- Carries the last pinion of a three-stage spur gearbox in a robot's main joints, running in oil.
- Datum: one end of the shaft; lengths in mm from there.
- Ball bearings 25 × 52 × 15 at 0 to 15 and at 83 to 98.
- It drives a wheel of 140 teeth, module 2, whose face lies at 33 to 59. Centre distance 158 mm.
- It is driven by a wheel of 108 teeth, module 1.5, with a 25 mm bore, whose hub lies at 61 to 83.
- Torque on the large wheel: 720 N m rated, 1,589 N m in a brake stop, both ways.
- 2,400 a year.

The centre distance leaves a pitch diameter of 2 × 158 − 280 = 36 mm, so the pinion has 18 teeth. That is too small to fit on a separate shaft, so I make both in one piece.

The tooth force is 1,589 / 0.14 = 11.4 kN in a brake stop. Over 26 mm of face the root sees about 710 MPa, and 320 MPa at rated torque. That calls for case-hardened 16MnCr5.

The teeth are 30 mm long, 2 mm past the wheel on each side. Their root is 31 mm across. The collar beside them is 30 mm and the seats 25 mm, so the hob runs out freely.

One 25 mm seat takes both the driven wheel and its bearing, against the pinion's end. The wheel is shrunk on, with an 8 mm key. The seats are ground after hardening.

The part in build123d (millimetres):

```python
"""Final shaft, along z. The end that the brief measures from lies at z = 104, and its lengths run toward +z."""

import math
from functools import cache
from typing import NamedTuple
from build123d import *

class Gear(NamedTuple):
    """Involute teeth, 20 degrees; one tooth points along +x."""
    module: float
    teeth: int
    shift: float = 0

    @property
    def radius(self):
        return self.module * self.teeth / 2

    @property
    def tip(self):
        return self.module * (self.teeth + 2 + 2 * self.shift)

    @property
    def backlash(self):
        """How much a finished tooth is under size; a mesh has twice this."""
        return 0.02 * self.module


class Ring(NamedTuple):
    """A bearing, seal or washer."""
    bore: float
    outside: float
    width: float


class Turned(NamedTuple):
    """A turned shape: outside and inside as (diameter, z) with z rising. Square outer corners get the lead-in, but on the sharp diameter; square inner ones the root radius."""
    outside: tuple
    inside: tuple = ()
    lead: float = 0.5
    sharp: float = 0
    root: float = 0

    def section(self):
        inside = self.inside or ((0, self.outside[0][1]), (0, self.outside[-1][1]))
        corners = [Vector(d / 2, z) for d, z in (*self.outside, *inside[::-1])]
        points = []
        for before, corner, after in zip(corners[-1:] + corners, corners, corners[1:] + corners[:1]):
            come, go = corner - before, after - corner
            lead = min(self.lead, 0.4 * come.length, 0.4 * go.length)
            if abs(come.dot(go)) < 1e-9 < come.cross(go).Z and lead > 0.15 and 2 * corner.X not in (0, self.sharp):
                points += [corner - come.normalized() * lead, corner + go.normalized() * lead]
            else:
                points.append(corner)
        return [(p.X, p.Y) for p in points]


class Key(NamedTuple):
    """A DIN 6885 parallel key on the +x side of its shaft; sunk is the depth of its seat, z its middle."""
    shaft: float
    width: float
    height: float
    length: float
    sunk: float
    z: float

    @property
    def floor(self):
        return self.shaft / 2 - self.sunk

    @property
    def roof(self):
        return self.floor + self.height + 0.3


def steps(start, *runs):
    """A stepped outline from z = start: each run is (diameter, the z where it ends)."""
    begins = (start, *(z for _, z in runs))
    return tuple(point for (d, end), begin in zip(runs, begins) for point in ((d, begin), (d, end)))


def polar(radius, angle, centre=(0, 0)):
    return centre[0] + radius * math.cos(math.radians(angle)), centre[1] + radius * math.sin(math.radians(angle))


FLOOR = Location()
OVER = Rot(180, 0, 0)
TIGHT = 0.01  # k6 under a bearing
FINAL_BEARING = Ring(25, 52, 15)  # 6205
FINAL_PINION = Gear(2, 18)
INNER_SEAT, OUTER_SEAT = 119, 187  # the shoulders of the shafts' bearings
FINAL_FACE = (135, 165)
FINAL_SHAFT = Turned(steps(INNER_SEAT - FINAL_BEARING.width, (FINAL_BEARING.bore + TIGHT, INNER_SEAT), (30, FINAL_FACE[0]), (FINAL_PINION.tip, FINAL_FACE[1]),
                           (FINAL_BEARING.bore + TIGHT, OUTER_SEAT + FINAL_BEARING.width)), sharp=FINAL_PINION.tip)
FINAL_KEY = Key(FINAL_BEARING.bore, 8, 7, 18, 4, 176)


def rounded(box, radius, shrink=0):
    """The rectangle (x0, x1, y0, y1) with round corners, made smaller all round by shrink."""
    x0, x1, y0, y1 = box
    with BuildSketch() as sketch:
        with Locations(((x0 + x1) / 2, (y0 + y1) / 2)):
            Rectangle(x1 - x0 - 2 * shrink, y1 - y0 - 2 * shrink)
        if radius:
            fillet(sketch.vertices(), radius)
    return sketch.face()


def polygon(points):
    return Face(Wire.make_polygon(points))


def rounded_polygon(corners):
    """Corners are (x, y), or (x, y, radius)."""
    face = polygon([corner[:2] for corner in corners])
    for x, y, *radius in corners:
        if any(radius):
            face = face.fillet_2d(*radius, face.vertices().sort_by_distance((x, y))[:1])
    return face


def half_tooth(gear, radius, backlash):
    """Half the angle, in degrees, that a tooth takes at this radius."""
    pressure = math.radians(20)
    roll = math.acos(min(gear.radius * math.cos(pressure) / radius, 1))
    thick = gear.module * (math.pi / 2 + 2 * gear.shift * math.tan(pressure)) - backlash
    return math.degrees(thick / 2 / gear.radius + math.tan(pressure) - pressure - math.tan(roll) + roll)


def tooth_gaps(gear):
    """The ring of gaps round a spur gear."""
    root, over = gear.tip / 2 - 2.25 * gear.module, gear.tip / 2 + 0.05 * gear.module
    foot = max(root, gear.radius * math.cos(math.radians(20)))
    arcs = [(0, 0.08, 0.25), (0.25, 0.6, 1)] if gear.teeth < 30 else [(0, 0.45, 1)]
    edges = []
    for k in range(gear.teeth):
        spot = lambda radius, hand, tooth=k: polar(radius, 360 * tooth / gear.teeth + hand * half_tooth(gear, radius, gear.backlash))
        for hand in (-1, 1):
            edges += [Edge.make_three_point_arc(*(spot(foot + share * (over - foot), hand) for share in arc)) for arc in arcs]
            if foot > root:
                edges.append(Edge.make_line(spot(root, hand), spot(foot, hand)))
        edges += [Edge.make_line(spot(over, -1), spot(over, 1)), Edge.make_line(spot(root, 1), spot(root, -1, k + 1))]
    return Face(Wire.make_circle(over + 1), [Wire(edges)])


def block(outline, start, end, draft=0, edge=0):
    """The outline drawn from z = start to end, narrowing by the draft, with its far edge rounded."""
    face = outline if end > start else outline.mirror(Plane.XZ)
    with BuildPart() as drawn:
        extrude(face if face.normal_at().Z > 0 else -face, abs(end - start), taper=draft)
        if edge:
            fillet(drawn.faces().sort_by(Axis.Z)[-1].edges(), edge)
    return Pos(0, 0, start) * (FLOOR if end > start else OVER) * drawn.part


def pocket(outline, start, end, draft=0, edge=0, on=FLOOR):
    add(on * block(outline, start, end, draft, edge), mode=Mode.SUBTRACT)


def spun(section):
    return Solid.revolve(Plane.XZ * rounded_polygon(section), 360, Axis.Z)


def hollow_corner(before, corner, after):
    return (Vector(corner) - Vector(before)).cross(Vector(after) - Vector(corner)).Z < -1e-9


def turn(shape, on=FLOOR):
    section = shape.section()
    add(on * spun([(*corner, shape.root * hollow_corner(before, corner, after)) for before, corner, after in zip(section[-1:] + section, section, section[1:] + section[:1])]))


def cut_teeth(gear, face):
    extrude(Pos(0, 0, face[0]) * tooth_gaps(gear), face[1] - face[0], dir=(0, 0, 1), mode=Mode.SUBTRACT)


def key_outline(key):
    with BuildSketch() as sketch:
        with Locations((0, key.z)):
            SlotOverall(key.length, key.width, rotation=90)
    return sketch.face()


def cut_keyseat(key):
    pocket(key_outline(key), key.floor, key.roof, on=Plane.YZ)


def cut_keyway(key):
    pocket(rounded((0, key.roof, -key.width / 2, key.width / 2), 0), key.z - 50, key.z + 50)


def gear_piece(blank, gear, face, keyseat=None, keyway=None):
    with BuildPart() as piece:
        turn(blank)
        if keyseat:
            cut_keyseat(keyseat)
        if keyway:
            cut_keyway(keyway)
        cut_teeth(gear, face)
    return piece.part


@cache
def make_final_shaft():
    return gear_piece(FINAL_SHAFT, FINAL_PINION, FINAL_FACE, keyseat=FINAL_KEY)


result = make_final_shaft()
```
